Design the outer bearing for a pool robot's end roller; it should wear in place of the frame and be renewable. The roller's acetal stub is 16 mm thick at 190.6 from the robot's middle plane, thins outward by 0.6° a side and ends at 200. The frame's arm, from 191.3 to 194.6, has a notch 20.1 wide with a round top and an open bottom, into which the bearing rises together with the roller. From 195.1 outward a ring in the side panel, bored 20.1, closes round it. Inward, the roller's wheel leaves a hollow 48 mm across from 183 on. It turns at 50 rpm under up to 400 N, in sandy, chlorinated water without grease; 120,000 a year.

Nylon runs better on an acetal stub than acetal would on itself, and water is the only lubricant here. PA6 is also cheap to mould as a part meant to be replaced.

The sleeve is 15 long, reaching from the wheel's hollow through the arm into the panel's ring. Even at 400 N the pressure is only 400 / (15 × 16) = 1.7 MPa. The bore is 0.25 wider than the stub, and its mouth is chamfered.

A block 19.5 wide squares off one side of the round body. It lies between the notch's straight sides, so the bush can't turn with the stub. A 30 mm flange on the wheel's side stops it from moving out through the arm.

Nylon swells as it soaks, and the notch then leaves only 0.1, so the running clearance must be tested on soaked parts. Soaked through, PA6 grows by about 2.5%, which would make a 20 mm body and block 20.5, or 0.4 too wide for the notch, and the bush would jam. The panel's ring would get too tight as well, and a worn bush would be hard to take out. Body and block are therefore moulded at 19.5, which soaks up to 20.0. The bore grows with them, from 0.25 to about 0.65 wider than the stub.

The part in build123d (millimetres):

```python
"""Wheel bush. Takes the wear in place of the frame; its key lies in the arm's notch.
z is the distance from the robot's middle plane, and +x points down."""

import math
from build123d import *

WALL = 3
GAP = 0.3  # overlap of the chamfers' cutter
DRAFT = 1
LONG_DRAFT = 0.6  # bore and outer sleeve
LEAD = 0.6  # chamfers that lead a part into its seat
UP = (Align.CENTER, Align.CENTER, Align.MIN)
STUB_D = 16
ARM_Y = 190.6
ARM_T = 4
WHEEL_BUSH_D, WHEEL_BUSH_Y, WHEEL_BUSH_FLANGE = 19.5, (184.5, 199.5), (188.8, 191)  # body and block soak up to 20.0, in a notch of 20.1


def lean(depth, draft=DRAFT):
    return abs(depth) * math.tan(math.radians(draft))


def outline(plane, *runs):
    """A closed sketch: a pair is a corner, a list of pairs is a smooth curve."""
    ends = [(run[0], run[-1]) if isinstance(run, list) else (run, run) for run in runs]
    with BuildSketch(plane) as sketch:
        with BuildLine():
            for run, (_, last), (first, _) in zip(runs, ends, ends[1:] + ends[:1]):
                if isinstance(run, list):
                    Spline(*run)
                if math.dist(last, first) > 1e-6:
                    Line(last, first)
        make_face()
    return sketch.sketch


def turned(*corners, mode=Mode.ADD):
    """Revolves an outline of (radius, z) about z."""
    revolve(outline(Plane.XZ, *corners), Axis.Z, mode=mode)


def boss(places, d, height, draft=DRAFT, mode=Mode.ADD):
    """Round posts that narrow as they rise from each place."""
    with Locations(*places):
        if draft:
            Cone(d / 2, d / 2 - lean(height, draft), height, align=UP, mode=mode)
        else:
            Cylinder(d / 2, height, align=UP, mode=mode)


def bore(places, d, depth, draft=0):
    boss(places, d, depth, draft, Mode.SUBTRACT)


def lead_in(places, d, way=1):
    """Chamfers the mouth of each bore (1) or the tip of each post (-1); the places look into the piece."""
    with BuildPart() as ring:
        turned((d / 2 + way * LEAD, 0), (d / 2 - way * GAP, LEAD + GAP), (d / 2 - way * GAP, 0))
    with Locations(*places):
        add(ring.part, mode=Mode.SUBTRACT)


def pad(places, length, width, height, radius=0, draft=DRAFT, mode=Mode.ADD):
    """Blocks and ribs that narrow as they rise from each place."""
    with BuildPart() as block:
        with BuildSketch():
            RectangleRounded(length, width, radius) if radius else Rectangle(length, width)
        extrude(amount=height, taper=draft)
    with Locations(*places):
        add(block.part, mode=mode)


def hanging(*points):
    """Places from which a feature grows downward."""
    return [Plane(p, x_dir=(1, 0, 0), z_dir=(0, 0, -1)) for p in points]


(inner, outer), (back, front) = WHEEL_BUSH_Y, WHEEL_BUSH_FLANGE
with BuildPart() as bush:
    boss([(0, 0, front)], WHEEL_BUSH_D, outer - front, LONG_DRAFT)
    lead_in(hanging((0, 0, outer)), WHEEL_BUSH_D - 2 * lean(outer - front, LONG_DRAFT), -1)
    boss(hanging((0, 0, front)), WHEEL_BUSH_D + 10.5, front - back)
    boss(hanging((0, 0, back)), WHEEL_BUSH_D + 0.9, back - inner)
    pad([(WHEEL_BUSH_D / 2 - 1, 0, front)], WALL, WHEEL_BUSH_D, ARM_Y + ARM_T - front)
    bore([(0, 0, inner)], STUB_D + 0.25 + 2 * lean(ARM_Y - inner, LONG_DRAFT), outer - inner, LONG_DRAFT)
    lead_in([(0, 0, inner)], STUB_D + 0.3)

result = bush.part
```
